- Job: rigid outer forearm of an arm prosthesis. It joins the wearer's soft socket to the wrist and houses battery and power board. 200 a year, each to one scan.
- Datum: wrist axis, x negative toward the elbow, z up, y toward the thumb.
- Socket: 64 mm wide at x = -172, 38 mm at -127, ends at -100. M3 anchors: two near x = -210, one on the axis at its end.
- Two electrode pockets on the socket's flanks at x = -127, for units of 27 x 18 x 10 mm.
- Wrist ring: 40 mm diameter, x = -18 to -2, with a flat 18.5 mm above the axis from x = -18 to -14; two M3 set screws at x = -11.5, 45° above and below the thumb side.
- Front panel, glued over the wrist end: its lip, x = -4.3 to -2.3, has a 43.4 mm bore and a 6 mm keyway at the bottom.
- Below, at x = -63: battery cradle 57 mm long, 20.4 mm wide in the middle; hatch screws at -94.5 and -31.5.
- Power board under the top, z = 15.5, screws at x = -80 and -41.
- Button panel 47 x 21 mm at x = -104, 41° from the top, away from the thumb.
- Load: 500 N along the axis. At most 80 mm across.

Every shell follows another scan, so it is printed in PA12, filled and painted. Printing also puts all the seats in one piece.

The wall is 2 mm. 500 N makes only about 3 MPa at the battery opening and 4 MPa at the thinner front end.

The socket needs support over its whole length, but the outer forearm is much wider than the stump's end. An inner cup therefore leaves the outer skin near x = -150 and follows the socket with a 1.5 mm wall and a 2 mm end. The electrode pockets are backed by seats in the same cup.

The wrist bore is 40.3 mm, which leaves room for adhesive, and an inner flat keys the ring so that the hand's zero position is right. Flat seats at the three anchors let the screws pull square. Board and hatch screws go into melted-in threaded inserts, in thickened bosses. The front end is stepped to 42.4 mm, with a 5 mm key. Edges near the elbow are rounded to 0.8 mm.

The model, in CadQuery:

```python
"""Forearm shell."""

import math
import cadquery as cq

CLEAR = {2: 2.4, 3: 3.4}
BOND = 0.1
PRINT_PLAY = 0.3
ARM = [(-232, 29, -21.5, 29), (-214, 31, -23.5, 32), (-200, 33, -29.5, 37.3), (-188, 34, -35, 36.8), (-172, 34, -36.8, 33),
       (-157, 32.5, -35.5, 29.4), (-138, 31.3, -34, 28.7), (-100, 28.5, -30.2, 27.2), (-50, 25.3, -26, 24.7), (-2, 22.5, -22.5, 22.5)]
SHELL_WALL = 2
SOCKET_WALL = 2.5
RIM_R = 0.8
PANEL_GAP, PANEL_LIP, PANEL_KEY = 0.5, (43.4, -4.3, -2.3), 6  # the front panel is bedded in adhesive, and stops on a keyed rebate
SOCKET = ARM[:5] + [(-156, 29, -32, 29), (-141, 23, -27, 25), (-127, 21, -23.5, 22), (-113, 18.5, -19, 18), (-105, 15, -15, 14),
                    (-100, 10, -10, 9)]
ROLL = 30  # the brim's edge is drawn on a plane rolled toward the little finger
SHELL_BRIM = [(-160, 45), (-163, 32.6), (-168, 30.4), (-176, 29.6), (-187, 28.4), (-202, 26.6), (-211.5, 23.4), (-217, 19.6), (-219.2, 14.7),
              (-217.5, 9.2), (-213, 3.8), (-206, -3.2), (-202.5, -12.5), (-200, -24), (-198, -45)]
FAR_WING = [(-160, 33.4), (-172, 33.4), (-184, 33.3), (-196, 32.3), (-210, 28.6), (-224, 22)]
WING_SCREWS = [(-210.3, -103), (-210.3, 44)]  # x, degrees from the top
CUP_WALL, CUP_END, CUP_ROOT = 1.5, SOCKET[-1][0] + BOND + SHELL_WALL, [(-144, 40), (-158, -40)]  # the shell's cup round the socket
ANCHOR_D = 5.5
HATCH_X = -63
HATCH_LENGTH = 70
HATCH_WIDTH = 28
HATCH_SPAN = 63
BEZEL_AT, BEZEL_LENGTH, BEZEL_WIDTH = (-104, -41), 47, 21
ELECTRODE, ELECTRODE_X, POCKET_WALL = (27, 18, 10), -127, 1.5
BATTERY = (53, 15, 35)
CRADLE_WALL = 1.5
POWER_X = -60
POWER_Z = 15.5
POWER_HOLES = [(-20, 0), (19, 0)]
LAMINATION_D = 40
LAMINATION_X0 = -18
LAMINATION_FLAT = (18.5, -14)
INSERT_LOCK_X = -11.5
INSERT_ANGLES = (-45, 45)


def polar(radius, angle):
    return radius * math.cos(math.radians(angle)), radius * math.sin(math.radians(angle))


def facing(at, way):
    """A frame whose z axis points the given way."""
    return cq.Plane(origin=at, normal=way)


def curved(points, *corners):
    """A block across the arm, bounded in (x, z) by a spline and straight lines over the corners."""
    return (
        cq.Workplane("XZ", origin=(0, 50, 0))
        .spline(points)
        .polyline(corners, includeCurrent=True)
        .close()
        .extrude(100)
    )


def oblong(length, width, radius):
    u, v = length / 2, width / 2
    return cq.Sketch().polygon([(-u, -v), (u, -v), (u, v), (-u, v), (-u, -v)]).vertices().fillet(radius)


def peg(frame, d, z0, z1):
    return cq.Workplane(frame).workplane(offset=z0).circle(d / 2).extrude(z1 - z0)


def blend(rows, place):
    """The row at a place, on cubics through the given rows that never overshoot them."""
    k = min(max(sum(r[0] <= place for r in rows) - 1, 0), len(rows) - 2)
    step = rows[k + 1][0] - rows[k][0]
    t, row = (place - rows[k][0]) / step, []
    for i in range(len(rows[0])):
        rates = [(rows[j + 1][i] - rows[j][i]) / (rows[j + 1][0] - rows[j][0]) for j in (max(k - 1, 0), k, min(k + 1, len(rows) - 2))]
        p, q = (2 * a * b / (a + b) if a * b > 0 else 0 for a, b in zip(rates, rates[1:]))
        row.append(rows[k][i] + t * t * (3 - 2 * t) * (rows[k + 1][i] - rows[k][i]) + step * t * (1 - t) * ((1 - t) * p - t * q))
    return row


def section(rows, x, grow=0):
    """Half width, bottom and top at x, moved outward by grow."""
    row, before, after = (blend(rows, x + dx) for dx in (0, -1, 1))
    return [row[i] + way * grow * math.hypot(1, (after[i] - before[i]) / 2) for i, way in ((1, 1), (2, -1), (3, 1))]


def on_section(x, sizes, angle):
    half, bottom, top = sizes
    dz, dy = polar(1, angle)
    reach = 1 / math.hypot(dy / half, dz / ((top - bottom) / 2))
    return cq.Vector(x, reach * dy, (bottom + top) / 2 + reach * dz)


def on_skin(rows, x, angle, grow=0):
    """A frame on a skin, so many degrees from the top: x along it, z out of it."""
    def point(dx, turn):
        return on_section(x + dx, section(rows, x + dx, grow), angle + turn)
    ahead, around = point(1, 0) - point(-1, 0), point(0, 1) - point(0, -1)
    return cq.Plane(origin=point(0, 0), xDir=ahead, normal=ahead.cross(around))


def skin(rows, grow, ends, stations=28, points=32):
    """A smooth solid through the rows."""
    x0, x1 = ends
    wires = []
    for k in range(stations):
        t = k / (stations - 1)
        x = x0 + (x1 - x0) * (t - math.sin(2 * math.pi * t) / 10)
        sizes = section(rows, x, grow)
        fine = [on_section(x, sizes, 180 + a) for a in range(361)]
        run = [0]
        for a, b in zip(fine, fine[1:]):
            run.append(run[-1] + (b - a).Length)
        ring = []
        for j in range(points):
            s = run[-1] * j / points
            i = sum(r <= s for r in run) - 1
            ring.append(on_section(x, sizes, 180 + i + (s - run[i]) / (run[i + 1] - run[i])))
        edge = cq.Edge.makeSpline(ring, periodic=True, parameters=list(range(points + 1)))
        wires.append(cq.Wire.assembleEdges([edge]))
    return cq.Solid.makeLoft(wires)


BEZEL = on_skin(ARM, *BEZEL_AT)
SOCKET_SCREWS = [*(on_skin(ARM, *at) for at in WING_SCREWS), facing((CUP_END, 0, 0), (1, 0, 0))]
HATCH_SCREWS = [on_skin(ARM, HATCH_X + way * HATCH_SPAN / 2, 180) for way in (-1, 1)]
ELECTRODES = [on_skin(SOCKET, ELECTRODE_X, angle, -SHELL_WALL - SOCKET_WALL - 2) for angle in (-90, 90)]
INSERT_WAYS = [(0, *polar(1, angle)) for angle in INSERT_ANGLES]


def round_rims(piece, before):
    """Blends the long edges of the outer skin that lie before an x."""
    outside = max(piece.faces().vals(), key=lambda face: face.Area())
    rims = [edge for edge in outside.Edges() if edge.Length() > 15 and edge.Center().x < before]
    return piece.newObject(rims).fillet(RIM_R)


def hatch_opening():
    base = cq.Workplane("XY", origin=(HATCH_X, 0, -40))
    cradle = base.ellipse(HATCH_LENGTH / 2 - 1, HATCH_WIDTH / 2 - 1).extrude(25)
    cradle = cradle.intersect(
        cq.Workplane("XY", origin=(HATCH_X, 0, -40)).rect(BATTERY[0] + 2 * CRADLE_WALL + 1.4, 40).extrude(25)
    )
    return cradle.union(
        cq.Workplane("XY", origin=(HATCH_X, 0, -40)).rect(BATTERY[0] + 1, BATTERY[1] + 1).extrude(25)
    )


def electrode_outline(grow):
    return oblong(ELECTRODE[0] + 2 * grow, ELECTRODE[1] + 2 * grow, 3)


def electrode_block(grow, z0, z1):
    return (
        cq.Workplane("XY", origin=(0, 0, z0))
        .placeSketch(electrode_outline(grow))
        .extrude(z1 - z0)
        .edges(">Z")
        .fillet(2.5 + grow)
    )


def panel_lip(outer, play):
    start, depth = (PANEL_LIP[1], 0, 0), -PANEL_LIP[1]
    ring = cq.Workplane("YZ", origin=start).circle(outer / 2).circle(PANEL_LIP[0] / 2 - play).extrude(depth)
    key = cq.Workplane("YZ", origin=start).center(0, -outer / 2).rect(PANEL_KEY - 2 * play, outer).extrude(depth)
    return ring.cut(key)


def power_holes(d, depth):
    return cq.Workplane("XY", origin=(POWER_X, 0, POWER_Z)).pushPoints(POWER_HOLES).circle(d / 2).extrude(depth)


room = (
    cq.Workplane(obj=skin(ARM, -SHELL_WALL, (CUP_ROOT[1][0] - 1, 1), 24, 20))
    .intersect(cq.Workplane("XZ", origin=(0, 40, 0)).polyline([*CUP_ROOT, (5, -40), (5, 40)]).close().extrude(80))
    .cut(skin(SOCKET, CUP_WALL - SHELL_WALL, (CUP_ROOT[1][0] - 1, SOCKET[-1][0]), 16, 20))
    .cut(cq.Workplane("YZ", origin=(SOCKET[-1][0] - 3, 0, -0.5)).circle(10).extrude(CUP_END - SOCKET[-1][0] + 3))
)
for frame in ELECTRODES:
    room = room.cut(
        cq.Workplane(frame).workplane(offset=-3).placeSketch(electrode_outline(POCKET_WALL + CUP_WALL)).extrude(28)
    )
room = room.cut(cq.Workplane("YZ", origin=(LAMINATION_X0, 0, 0)).circle(30).extrude(30))
room = room.cut(power_holes(6.5, 15))
for frame in HATCH_SCREWS:
    room = room.cut(peg(frame, 7, -5, 0))

shell = (
    cq.Workplane(obj=skin(ARM, 0, (ARM[0][0], 0), 36, 20))
    .cut(room)
    .cut(skin(SOCKET, -SHELL_WALL, (SOCKET[0][0] - 1, SOCKET[-1][0] + BOND), points=20))
)
for frame in ELECTRODES:  # seats that back the electrodes' pockets, and the way for their plugs
    seat = electrode_block(POCKET_WALL + BOND, -3, ELECTRODE[2] + POCKET_WALL)
    plug_way = cq.Workplane("YZ", origin=(10, 0, 6.5)).placeSketch(oblong(8, 6, 1)).extrude(14)
    shell = shell.cut(seat.val().moved(cq.Location(frame)))
    shell = shell.cut(plug_way.val().moved(cq.Location(frame)))
brim = curved(SHELL_BRIM[1:], (ARM[-1][0], -45), (ARM[-1][0], 45), SHELL_BRIM[0])
shell = shell.intersect(brim.rotate((0, 0, 0), (1, 0, 0), ROLL))
shell = shell.cut(curved(FAR_WING, (FAR_WING[-1][0], 45), (FAR_WING[0][0], 45)))
shell = round_rims(shell, SHELL_BRIM[0][0])

shell = shell.cut(
    cq.Workplane("YZ", origin=(LAMINATION_X0 - 1, 0, 0)).circle((LAMINATION_D + PRINT_PLAY) / 2).extrude(30)
)
flat, flat_end = LAMINATION_FLAT  # keys the lamination ring
low, high = flat + PRINT_PLAY, LAMINATION_D / 2 + 0.5
shell = shell.union(
    cq.Workplane("YZ", origin=(LAMINATION_X0, 0, (low + high) / 2))
    .rect(16, high - low)
    .extrude(flat_end - 0.5 - LAMINATION_X0)
)
shell = shell.cut(panel_lip(50, PANEL_GAP))
for way in INSERT_WAYS:
    shell = shell.cut(peg(facing((INSERT_LOCK_X, 0, 0), way), CLEAR[3], 0, 30))
shell = shell.cut(hatch_opening())
shell = shell.cut(
    cq.Workplane(BEZEL).workplane(offset=-8).placeSketch(oblong(BEZEL_LENGTH - 3.6, BEZEL_WIDTH - 3.6, 4.7)).extrude(13)
)
anchor_z = -SHELL_WALL - BOND
for frame in SOCKET_SCREWS:  # flat seats for the anchors
    shell = shell.union(peg(frame, ANCHOR_D + 1, anchor_z, anchor_z + 1))
    shell = shell.cut(peg(frame, ANCHOR_D + 1, anchor_z - 1, anchor_z))
for frame in SOCKET_SCREWS:
    shell = shell.cut(peg(frame, CLEAR[3], -4, 2))
    shell = shell.cut(peg(frame, 6.2, -0.2, 2.8))
for frame in HATCH_SCREWS:
    shell = shell.cut(peg(frame, 3, -6, 1))
shell = shell.cut(power_holes(3, 5.3))

result = shell
```
